- Floor of a scissor lift for 750 kg. The lift is built on the bench, then fitted as one unit, still without its bellows and top, into a folded steel tray in a mobile robot. The bellows and the top, which covers the whole floor, go on once the floor is screwed down.
- Datum: middle of the lift; x along it, y across.
- Tray: flat floor 4 thick, inside width 184, length 1142. It can take M6 threads. The finished lift can be reached from above only.
- Welded on top: two bars along the lift, y = ±58.5 to ±68.5, out to x = ±538; four cheeks at x = ±515, y = ±37 to ±47; a bearing block across, x = 337 to 362.
- A motor mount at x = -331 is held by two M6 screws from below, at y = ±27.
- Three limit switches stand beside the lift screw, on two M4 screws each; their leads and the motor's cable go down through the floor.
- 800 a year.

The tray carries the weight, so this plate only has to hold the lift's parts in place and give the screws a grip. I cut it from 6 mm S355, which welds well to the bars and leaves enough for M4 threads and M6 countersinks.

At 1136 x 174 it sits in the tray with 3 to spare at each end and 5 at each side, clear of the folds' radii.

Eight M6 screws fix it from above, with sunk heads so that nothing catches on them. Four sit at x = ±558, beyond the bars and arms. Four sit at x = ±200, y = ±27, inside the arms, where a driver still reaches them. The motor mount's two screws come from below, so their countersinks are on the underside and the plate still lies flat.

Six M4 holes take the switches. Four holes of 18 take grommets for the leads.

The part in FreeCAD (millimetres):

```python
"""Lift base."""

import FreeCAD as App
import Part
from FreeCAD import Vector
from math import asin, cos, degrees, radians, sqrt


def grid(dx, dy, x=0, y=0):
    return [(x + i * dx / 2, y + j * dy / 2) for i in (-1, 1) for j in (-1, 1)]


CLEAR = {3: 3.4, 4: 4.5, 5: 5.5, 6: 6.6, 8: 9, 10: 11, 12: 13.5}
STROKE = 225
BEAM_L = 1136
BASE_T, BASE_W, BASE_SCREWS = 6, 174, grid(400, 54) + grid(1116, 100)  # the screws go in from above, clear of the arms
SCREW_Z = 204
NUT_FLANGE_T = 12
ARM_L = 400
FOOT_X = 515
TOP_PIN_Z = 284
CARRIAGE_L = 40
MOUNT_X = 325
MOUNT_T = 12
MOUNT_SCREW_Y = 27
LIFT_CABLE_HOLE = (-430, 38)
ARM_ANGLE = degrees(asin((TOP_PIN_Z - SCREW_Z) / ARM_L))
CARRIAGE_X = FOOT_X - ARM_L * cos(radians(ARM_ANGLE))
CARRIAGE_TRAVEL = FOOT_X - sqrt(ARM_L ** 2 - (TOP_PIN_Z - SCREW_Z + STROKE) ** 2) - CARRIAGE_X
SWITCH_Y = 33.5
SWITCH_SCREWS = [(-20, 0), (-35, 0)]
SWITCH_LEAD = (-14, 8)
PLUNGER_OUT = 14
SWITCH_PRESS = 3
SWITCH_X = (CARRIAGE_X - CARRIAGE_L / 2 - NUT_FLANGE_T - PLUNGER_OUT + SWITCH_PRESS, CARRIAGE_X + CARRIAGE_TRAVEL + CARRIAGE_L / 2 + PLUNGER_OUT - SWITCH_PRESS)
SWITCH_GROMMET, GROMMET_HOLE = (SWITCH_LEAD[0], 20.5), 18


def drill(part, points, d):
    return part.cut([Part.makeCylinder(d / 2, BASE_T + 2, Vector(x, y, -1)) for x, y in points])


def countersink(part, points, size, z, way):
    """For ISO 10642 screws."""
    r = 1.12 * size
    cones = [Part.makeCone(r, 0, r, Vector(x, y, z), Vector(0, 0, -way)) for x, y in points]
    return drill(part, points, CLEAR[size]).cut(cones)


SIDES = (1, -1)  # left, right


def spots(places, points):
    """Points on each place; a place is x, y and 1, or -1 if turned half round."""
    return [(px + turn * x, py + turn * y) for px, py, turn in places for x, y in points]


BLOCK_FEET = [(-MOUNT_X - MOUNT_T / 2, s * MOUNT_SCREW_Y) for s in SIDES]
SWITCH_PLACES = [(s * SWITCH_X[0], -s * SWITCH_Y, s) for s in SIDES] + [(SWITCH_X[1], SWITCH_Y, -1)]  # a lower one at each nut, and the upper one
LIFT_GROMMETS = [LIFT_CABLE_HOLE, *spots(SWITCH_PLACES, [SWITCH_GROMMET])]

base = Part.makeBox(BEAM_L, BASE_W, BASE_T, Vector(-BEAM_L / 2, -BASE_W / 2, 0))
base = base.makeFillet(3, [e for e in base.Edges if abs(e.CenterOfMass.z - BASE_T / 2) < 1e-6])
base = countersink(base, BASE_SCREWS, 6, BASE_T, 1)
base = drill(base, LIFT_GROMMETS, GROMMET_HOLE)
base = drill(base, spots(SWITCH_PLACES, SWITCH_SCREWS), 4)
base = countersink(base, BLOCK_FEET, 6, 0, -1)

result = base
Part.show(result)
```
